The drive and valves on a robot's carriage need a cover that one person can lift straight off with the motors' cables connected. 400 a year.

Datum: deck top, drive axis x = 0, beam's middle y = 0, front negative. The base below has upright lips with outer faces at y = -203.5 and 38.5, each with M4 threads at x = -140 and 120, 23 mm up. End plates 1.5 mm thick will be welded to your part; their outer faces lie at x = -195 and 197.

Inside, the motor reaches 230 mm up between y = -72 and 8. Valves and a board at the front stay under 70 mm. The board, at x = -190 to -80, has lamps that must be seen from the front. Behind the rear wall another motor starts at y = 55; its two cables, 8 and 6 mm thick, cross that wall at x = 90, about 140 mm up. Oil mist, occasional knocks.

One bent sheet makes front, top and rear. I use 1.5 mm DC01, laser-cut, with three bends of 10 mm outer radius; the ends are welded on and the whole is painted.

The walls lie against the base's lips, which puts the outside at y = -205 and 40, still 15 mm clear of the rear motor. The top is 279 mm above the deck, about 47 mm over the drive motor, so its cables can bend. At the front the tall space is empty, so a 65 mm bevel cuts off that corner.

The rear cables decide the port: a 24 mm slot at x = 90, open at the bottom and rounded 156 mm up. The hood then lifts off over both cables without unplugging them, and the slot has room for edge trim. A hooked slot, 8 mm wide, at the front's lower corner shows the board's lamps. Four M4 screws, two in each long wall, hold it.

The model, in CadQuery:

```python
"""Hood."""

import math
import cadquery as cq

CLEAR = {3: 3.4, 4: 4.5, 5: 5.5, 6: 6.6, 8: 9, 10: 11, 12: 13.5}  # ISO 273 medium
CARRIAGE_X = 1330
SHEET = 1.5  # covers
DECK_Z = 706
HOOD_X, HOOD_Y, HOOD_TOP, HOOD_BEVEL, HOOD_R = (1135, 1527), (-205, 40), 985, 65, 10
HOOD_BOLTS_X, HOOD_BOLT_Z = (1190, 1450), 729
SIGHT_SLOT, SIGHT_SLOT_W = ((1146, 757), (1184, 757), (1184, 742)), 8  # hooked, by the hood's corner, in front of the valve board's lamps
SIGHT_SLOT_R = 12
HOOD_PORT = (1420, 850, 24)  # in the rear wall, for the kick motor's cables


def less(values, datum):
    return tuple(v - datum for v in values)


def hood_path(inset):
    (y0, y1), top = HOOD_Y, HOOD_TOP - DECK_Z
    bevel = HOOD_BEVEL + inset * math.tan(math.radians(22.5))
    return [(y0 + inset, 0), (y0 + inset, top - bevel), (y0 + bevel, top - inset), (y1 - inset, top - inset), (y1 - inset, 0)]


x0, x1 = less(HOOD_X, CARRIAGE_X)


def hood_block(inset):
    """The hood as a full block, its bends rounded, inset from the outside of the sheet."""
    return (
        cq.Workplane("YZ", origin=(x0 + SHEET, 0, 0))
        .polyline(hood_path(inset))
        .close()
        .extrude(x1 - x0 - 2 * SHEET)
        .edges("|X and (not <Z)")
        .fillet(HOOD_R - inset)
    )


front = cq.Workplane("XZ", origin=(0, HOOD_Y[0], 0))
rear = cq.Workplane("XZ", origin=(0, HOOD_Y[1], 0))

bolt_holes = (
    rear.pushPoints([(x, HOOD_BOLT_Z - DECK_Z) for x in less(HOOD_BOLTS_X, CARRIAGE_X)])
    .circle(CLEAR[4] / 2)
    .extrude(HOOD_Y[1] - HOOD_Y[0])
)

# open at the hood's lower edge
port = (
    rear.center(HOOD_PORT[0] - CARRIAGE_X, 0)
    .slot2D(2 * (HOOD_PORT[1] - DECK_Z) + HOOD_PORT[2], HOOD_PORT[2], 90)
    .extrude(SHEET)
)

(xa, za), (xb, _), (_, zc) = [(x - CARRIAGE_X, z - DECK_Z) for x, z in SIGHT_SLOT]
w, r = SIGHT_SLOT_W / 2, SIGHT_SLOT_R
sight_slot = (
    front.moveTo(xa, za + w)
    .lineTo(xb - r, za + w)
    .tangentArcPoint((xb + w, za - r), relative=False)
    .lineTo(xb + w, zc)
    .tangentArcPoint((xb - w, zc), relative=False)
    .lineTo(xb - w, za - r)
    .tangentArcPoint((xb - r, za - w), relative=False)
    .lineTo(xa, za - w)
    .tangentArcPoint((xa, za + w), relative=False)
    .close()
    .extrude(-SHEET)
)

result = hood_block(0).cut(hood_block(SHEET)).cut(bolt_holes).cut(port).cut(sight_slot)
```
